- One of two panels on which a charcoal grill stands; each folds flat against a long wall. 60,000 a year.
- Datum: its pivot axis, 145 mm over the table; y up the leg, z outward. Open, it splays 29° from upright.
- It fits between two end faces 453.4 mm apart and is clamped there by rivets with 3.5 mm tails against 5 mm shoulders.
- Open, the wall stands at 61° to it and offers two stops at each end: an edge 7.5 mm up the wall from the pivot and 10.6 mm out, and a ledge 7.2 mm in.
- Each foot carries 39 N, 89 mm outside the pivot, on a table that may be slippery.
- At each end a spring strut blocks folding, pushing with up to 360 N about 12 mm from the pivot.
- Folded, the wall's face lies at z 1 and ends at x ±224; what lies further out can pass it. A 12 mm wide clip finger must pass through the leg at x ±216, y −115.
- Air for the fire comes through it.
- Open, two slots in the wall, 34 x 4.6 mm, at x ±156 and 12.8 mm up the wall from the pivot, take tabs on the leg's top edge. A spring catch 53 mm wide is welded behind the leg's middle and bends outward through that edge from y −10.

Each end has to take 3.5 N·m within 12 mm of the pivot, and a flat panel would just twist. So the forces stay in the two side flanges, 18 mm deep, which carry everything: pivot, stops, lock and foot.

Outward of the pivot each flange has a spur that stands under the wall's edge, and above the pivot a tail that lies on the ledge. A small step at the tail's end takes the strut. The panel's top edge stays 0.5 mm clear of the wall, but for two tabs, 32 mm wide and 4 mm long, that stand in the wall's slots. A notch 15 mm deep in its middle lets the spring catch out. Below, the flange edges are cut to stand flat on the table, and an arch 38 mm high leaves two feet.

The flanges are 452 mm apart outside. Bosses pressed out by 0.7 mm fill the gap to the end faces, so only they rub.

Two columns of eight slots, 68 x 7.5 mm, let the air through. Two upright slots have a turned lip.

It is 0.8 mm 304 from a six-station progressive die; the turned lips need two of the stations.

The part in FreeCAD (millimetres):

```python
"""Leg. The stile is the wall's end: its foot is the edge and its return the ledge that stop the open leg. The pawl is the strut."""

from math import cos, radians, sin, tan
import FreeCAD as App
import Part
from FreeCAD import Vector

LENGTH = 455
LEAN, SPLAY = 32, 29  # walls and legs, from upright
T, R, TIGHT_R = 0.8, 1.5, 0.8  # sheet, inside bend radii
RELIEF = 1.5  # width of the cut beside a tab or flange
VENT_L, VENT_W, VENT_PITCH, VENT_X = 68, 7.5, 17, 148
HINGE_H = 44  # hinge axis over the floor
INNER = 8.2  # half the room between the folded walls
STILE_W = 17
STILE_D = 19
PIVOT_Y, EAR, STILE_FOOT = 124, 8, 7.5
TAIL_D = 3.5
LEG_NOTCH = 8.5
SPUR_Y, SPUR_BACK, SPUR_ROOT = -7, 5, -14.5  # the spur under the stile's foot, its slope, and the end of the flange's bend
BOSS_D, BOSS_H = 9, 0.7  # pressed out of the ear, it runs on the stile
LEG_TAIL_Z = 9.4  # the flange runs on past the pivot as a tail, inside the stile
STEP_Y, STEP_Z, STEP_L, TAIL_END_Z = 10, 8.4, 2, 7.2  # the step at the tail's end, on which the pawl stands
LEG_VENT_Y, LEG_VENTS = -20, 8
ARCH_TOP, ARCH_FOOT, ARCH_H = 75, 104, 38
GRIP_X, GRIP_Y, GRIP_L, GRIP_W = 41, -62, 83, 9
HEM_L, HEM_W = 62, 4
TAB_X, TAB_W, TAB_L = 156, 32, 4
CENTRE_NOTCH, CENTRE_DEPTH = 68, 15
TOP_GAP = 0.5  # the top edge clears the wall
SNAP_GAP = 0.6
CATCH_W = 53
PAWL_ANGLE = 40
CLIP_Y = -115
FINGER_IN, FINGER_W, FINGER_SLOT = 10.5, 12, 4.6  # the clip's finger passes through the leg
SIN, COS = sin(radians(LEAN)), cos(radians(LEAN))
SWING = LEAN + SPLAY
SWING_SIN, SWING_COS = sin(radians(SWING)), cos(radians(SWING))


def across(y, z):
    """A point of the wall in end view: distance from the centre plane, and height."""
    return y * SIN + z * COS, HINGE_H + y * COS - z * SIN


def leg_floor(z):
    """The leg's y at which its plane z meets the floor."""
    return -(PIVOT[1] + z * sin(radians(SPLAY))) / cos(radians(SPLAY))


def tail_edge(z):
    """The point at z of the edge of the leg's tail, which lies flat on the return when the leg is open."""
    return (LEG_EAR + z * SWING_COS) / SWING_SIN, z


def spur_edge(y):
    """The point at y of the edge of the leg's spur, on which the stile's foot stands when the leg is open."""
    return y, (STILE_FOOT - y * SWING_COS) / SWING_SIN


def mirrored(half):
    """A whole outline from its +x half."""
    return half + [(-x, *rest) for x, *rest in reversed(half)]


def run(start, *stretches):
    """The corners of a line, from its start and the heading and length of each stretch."""
    corners = [start]
    for heading, length in stretches:
        x, y = corners[-1]
        corners.append((x + length * cos(radians(heading)), y + length * sin(radians(heading))))
    return corners


HALF = LENGTH / 2
OUTER = INNER + T
PIVOT = across(PIVOT_Y, EAR)
TAIL_HOLE = TAIL_D + 0.1
STILE_X = HALF - STILE_W
STILE_ROOT = STILE_X - R
LEG_X, LEG_FACE, LEG_EAR = HALF - T - BOSS_H, STILE_D - EAR, EAR - T
LEG_BEND_X, LEG_BEND_Z = LEG_X - T - R, LEG_FACE - T - R
LEG_TOP = ((LEG_FACE - T) * SWING_COS + EAR - OUTER - TOP_GAP) / SWING_SIN
LEG_FOOT, CENTRE_ROOT = leg_floor(LEG_BEND_Z - 1), LEG_TOP - CENTRE_DEPTH
LEG_ARCH = [(ARCH_TOP, LEG_FOOT + ARCH_H, 3), (ARCH_FOOT, LEG_FOOT, 3)]
STEP_TILT = SWING + PAWL_ANGLE - 90  # the step is square to the pawl
STEP = [run((STEP_Y, STEP_Z), (STEP_TILT, STEP_L))[1], (STEP_Y, STEP_Z), (STEP_Y - (LEG_TAIL_Z - STEP_Z) * tan(radians(STEP_TILT)), LEG_TAIL_Z)]
LEG_FLANGE = [(LEG_FOOT, LEG_BEND_Z - 1), (leg_floor(-LEG_EAR), -LEG_EAR, 3), (*tail_edge(-LEG_EAR), 7),
              *[(*corner, T / 2) for corner in (tail_edge(TAIL_END_Z), *STEP)],
              ((STILE_FOOT - LEG_TAIL_Z * SWING_SIN) / SWING_COS, LEG_TAIL_Z, 2), (*spur_edge(SPUR_Y), 1), (SPUR_Y - SPUR_BACK, LEG_BEND_Z - 1, 5)]
LEG_HEAD = [(LEG_BEND_X - SPUR_BACK, -LEG_NOTCH, 3), (STILE_ROOT, -LEG_NOTCH, 2), (STILE_ROOT, LEG_TOP, 1),
            (TAB_X + TAB_W / 2, LEG_TOP, 0.4), (TAB_X + TAB_W / 2, LEG_TOP + TAB_L, 1),
            (TAB_X - TAB_W / 2, LEG_TOP + TAB_L, 1), (TAB_X - TAB_W / 2, LEG_TOP, 0.4),
            (CENTRE_NOTCH / 2, LEG_TOP, 1), (CATCH_W / 2 + RELIEF, CENTRE_ROOT, 1)]
LEG_VENT_AT = [(x, LEG_VENT_Y - i * VENT_PITCH) for x in (-VENT_X, VENT_X) for i in range(LEG_VENTS)]
LEG_SLOTS = [(s * (LEG_X - FINGER_IN + SNAP_GAP), CLIP_Y) for s in (1, -1)]
HEM_X = GRIP_X - GRIP_W / 2


def rounded(corners):
    """A sheet of thickness T on the XY plane from its corners: (x, y) or (x, y, radius)."""
    points = [Vector(c[0], c[1], 0) for c in corners]
    bends = []  # the points of each corner: one if sharp, three if round
    for i, corner in enumerate(corners):
        point = points[i]
        if len(corner) == 2:
            bends.append([point])
            continue
        r = corner[2]
        back = (points[i - 1] - point).normalize()
        ahead = (points[(i + 1) % len(points)] - point).normalize()
        half_angle = back.getAngle(ahead) / 2
        reach = r / tan(half_angle)
        middle = (back + ahead).normalize() * (r / sin(half_angle) - r)
        bends.append([point + back * reach, point + middle, point + ahead * reach])
    edges = []
    for i, bend_points in enumerate(bends):
        edges.append(Part.makeLine(bends[i - 1][-1], bend_points[0]))
        if len(bend_points) == 3:
            edges.append(Part.Arc(*bend_points).toShape())
    return Part.Face(Part.Wire(edges)).extrude(Vector(0, 0, T))


def slot(length, width):
    """A cutter of thickness T on the XY plane for a round-ended slot along x."""
    x, y = (length - width) / 2, width / 2
    outline = Part.Wire([
        Part.makeLine(Vector(-x, -y, 0), Vector(x, -y, 0)),
        Part.Arc(Vector(x, -y, 0), Vector(x + y, 0, 0), Vector(x, y, 0)).toShape(),
        Part.makeLine(Vector(x, y, 0), Vector(-x, y, 0)),
        Part.Arc(Vector(-x, y, 0), Vector(-x - y, 0, 0), Vector(-x, -y, 0)).toShape(),
    ])
    return Part.Face(outline).extrude(Vector(0, 0, T))


def make_hem():
    """The turned lip of an upright slot."""
    top = LEG_FACE + 2 * TIGHT_R
    y = GRIP_Y - HEM_L / 2
    outline = Part.Wire([
        Part.Arc(Vector(HEM_X, y, LEG_FACE - T), Vector(HEM_X + TIGHT_R + T, y, LEG_FACE + TIGHT_R), Vector(HEM_X, y, top + T)).toShape(),
        Part.makeLine(Vector(HEM_X, y, top + T), Vector(HEM_X - HEM_W, y, top + T)),
        Part.makeLine(Vector(HEM_X - HEM_W, y, top + T), Vector(HEM_X - HEM_W, y, top)),
        Part.makeLine(Vector(HEM_X - HEM_W, y, top), Vector(HEM_X, y, top)),
        Part.Arc(Vector(HEM_X, y, top), Vector(HEM_X + TIGHT_R, y, LEG_FACE + TIGHT_R), Vector(HEM_X, y, LEG_FACE)).toShape(),
        Part.makeLine(Vector(HEM_X, y, LEG_FACE), Vector(HEM_X, y, LEG_FACE - T)),
    ])
    lip = Part.Face(outline).extrude(Vector(0, HEM_L, 0))
    corners = [e for e in lip.Edges if e.CenterOfMass.x < HEM_X - HEM_W + 0.1 and e.Length < HEM_L / 2]
    return lip.makeFillet(3, corners)


hem = make_hem()

# side flange with the pivot ear, the spur and the tail
DIAGONAL = cos(radians(45))
bend_outline = Part.Wire([
    Part.Arc(
        Vector(LEG_BEND_X, SPUR_ROOT, LEG_FACE),
        Vector(LEG_BEND_X + (R + T) * DIAGONAL, SPUR_ROOT, LEG_BEND_Z + (R + T) * DIAGONAL),
        Vector(LEG_X, SPUR_ROOT, LEG_BEND_Z),
    ).toShape(),
    Part.makeLine(Vector(LEG_X, SPUR_ROOT, LEG_BEND_Z), Vector(LEG_X, SPUR_ROOT, LEG_BEND_Z - 1)),
    Part.makeLine(Vector(LEG_X, SPUR_ROOT, LEG_BEND_Z - 1), Vector(LEG_X - T, SPUR_ROOT, LEG_BEND_Z - 1)),
    Part.makeLine(Vector(LEG_X - T, SPUR_ROOT, LEG_BEND_Z - 1), Vector(LEG_X - T, SPUR_ROOT, LEG_BEND_Z)),
    Part.Arc(
        Vector(LEG_X - T, SPUR_ROOT, LEG_BEND_Z),
        Vector(LEG_BEND_X + R * DIAGONAL, SPUR_ROOT, LEG_BEND_Z + R * DIAGONAL),
        Vector(LEG_BEND_X, SPUR_ROOT, LEG_FACE - T),
    ).toShape(),
    Part.makeLine(Vector(LEG_BEND_X, SPUR_ROOT, LEG_FACE - T), Vector(LEG_BEND_X - 1, SPUR_ROOT, LEG_FACE - T)),
    Part.makeLine(Vector(LEG_BEND_X - 1, SPUR_ROOT, LEG_FACE - T), Vector(LEG_BEND_X - 1, SPUR_ROOT, LEG_FACE)),
    Part.makeLine(Vector(LEG_BEND_X - 1, SPUR_ROOT, LEG_FACE), Vector(LEG_BEND_X, SPUR_ROOT, LEG_FACE)),
])
bend = Part.Face(bend_outline).extrude(Vector(0, LEG_FOOT - SPUR_ROOT, 0))
boss = Part.makeCone(BOSS_D / 2 + BOSS_H, BOSS_D / 2, BOSS_H, Vector(LEG_X, 0, 0), Vector(1, 0, 0))
flange = rounded(LEG_FLANGE)
flange.Placement = App.Placement(Vector(LEG_X - T, 0, 0), App.Rotation(Vector(1, 1, 1), 120))  # x to y, y to z
flange = (
    flange
    .fuse(bend)
    .fuse(boss)
    .cut(boss.translated(Vector(-T, 0, 0)))
    .cut(Part.makeCylinder(TAIL_HOLE / 2, HALF, Vector(0, 0, 0), Vector(1, 0, 0)))
)

# face
slot_x, slot_y = FINGER_SLOT / 2, (FINGER_W + 2) / 2
finger_slot = rounded([(-slot_x, -slot_y, 0.5), (slot_x, -slot_y, 0.5), (slot_x, slot_y, 0.5), (-slot_x, slot_y, 0.5)])
vent = slot(VENT_L, VENT_W)
grip = slot(GRIP_L, GRIP_W).rotated(Vector(0, 0, 0), Vector(0, 0, 1), 90)
openings = [vent.translated(Vector(x, y, 0)) for x, y in LEG_VENT_AT]
openings += [grip.translated(Vector(x, GRIP_Y, 0)) for x in (GRIP_X, -GRIP_X)]
openings += [finger_slot.translated(Vector(x, y, 0)) for x, y in LEG_SLOTS]
face = (
    rounded(mirrored(LEG_ARCH + [(LEG_BEND_X, LEG_FOOT), (LEG_BEND_X, SPUR_ROOT)] + LEG_HEAD))
    .cut(openings)
    .translated(Vector(0, 0, LEG_FACE - T))
)

result = (
    face
    .fuse(flange)
    .fuse(flange.mirror(Vector(0, 0, 0), Vector(1, 0, 0)))
    .fuse(hem)
    .fuse(hem.mirror(Vector(0, 0, 0), Vector(1, 0, 0)))
    .removeSplitter()
)
Part.show(result)
```
